Switchgear of 680 kg is lifted by crane from four points on its tank's roof. Design the part that takes the shackle at each point.

- The roof is 3 mm stainless 304, horizontal. Below each point a 6 mm rib, running left to right, crosses a 3 mm bulkhead that runs front to back.
- The points lie 1,000 mm apart from left to right and 310 mm from front to back. All slings meet at one hook, and make at least 60° with the horizontal.
- Assume that only two of the four carry the load.
- A 1 t shackle must go in and swing.
- The part stays on the unit, indoors, and the tank must remain gas-tight.
- Volume: 800 a year.

Two lugs carry 680 × 9.81 / 2 = 3.3 kN each, or 3.9 kN along a sling at 60°. Most of the side pull runs left to right, so the lug is a flat plate in that direction, standing on the rib and centred over the bulkhead.

It is 8 mm stainless 304, welded to the roof without a hole through it. The foot is 120 mm long and spreads the load along the rib. The sides slope in to a 26 mm radius round the eye, which makes the lug 64 mm high.

The eye is 26 mm across, 38 mm above the roof, with 13 mm of metal round its top. Tearing out there means 3,900 / (2 × 13 × 8) = 19 MPa of shear, so wear and rough handling have ample reserve. Laser cutting gives the outline and the eye in one step. The edges are then tumbled round for hands and slings, and the weld is passivated.

The model, in build123d:

```python
"""Lifting lug. Takes a 1 t shackle"""

from build123d import *

def offset_to(spot, origin):
    return (spot[0] - origin[0], spot[1] - origin[1], *spot[2:])


ORIGIN = (0, 0)
LUG_T, LUG_W, LUG_H, LUG_EYE, LUG_EYE_Z = 8, 120, 78, 26, 38
PLANES = {"x": (Plane.YZ, 1), "y": (Plane.XZ, -1), "z": (Plane.XY, 1)}


def poly(*corners, origin=ORIGIN):
    """An outline through corners (u, v), or (u, v, radius) where they are rounded."""
    corners = [offset_to(c, origin) for c in corners]
    with BuildSketch() as outline:
        Polygon(*[c[:2] for c in corners], align=None)
        for corner in corners:
            if len(corner) > 2 and corner[2]:
                fillet(outline.vertices().sort_by_distance((*corner[:2], 0))[0], corner[2])
    return outline.sketch


def discs(diameter, *spots, origin=ORIGIN):
    with BuildSketch() as outline:
        with Locations(*[offset_to(s, origin) for s in spots or [origin]]):
            Circle(diameter / 2)
    return outline.sketch


def pad(axis, start, end, *outlines, less=(), mode=Mode.ADD):
    """Sketches outlines square to the axis (x: y, z; y: x, z; z: x, y) and extrudes them from start to end."""
    plane, way = PLANES[axis]
    with BuildSketch(plane.offset(way * start)) as section:
        add(outlines)
        if less:
            add(less, mode=Mode.SUBTRACT)
    extrude(section.sketch, amount=way * (end - start), dir=plane.z_dir, mode=mode)


def flat_piece(thick, *outlines, less=(), axis="y"):
    with BuildPart() as piece:
        pad(axis, 0, thick, *outlines, less=less)
    return piece.part


result = flat_piece(LUG_T, poly((-LUG_W / 2, 0), (LUG_W / 2, 0), (LUG_W / 2, LUG_T), (0, LUG_H, 26), (-LUG_W / 2, LUG_T)), less=[discs(LUG_EYE, (0, LUG_EYE_Z))])
```
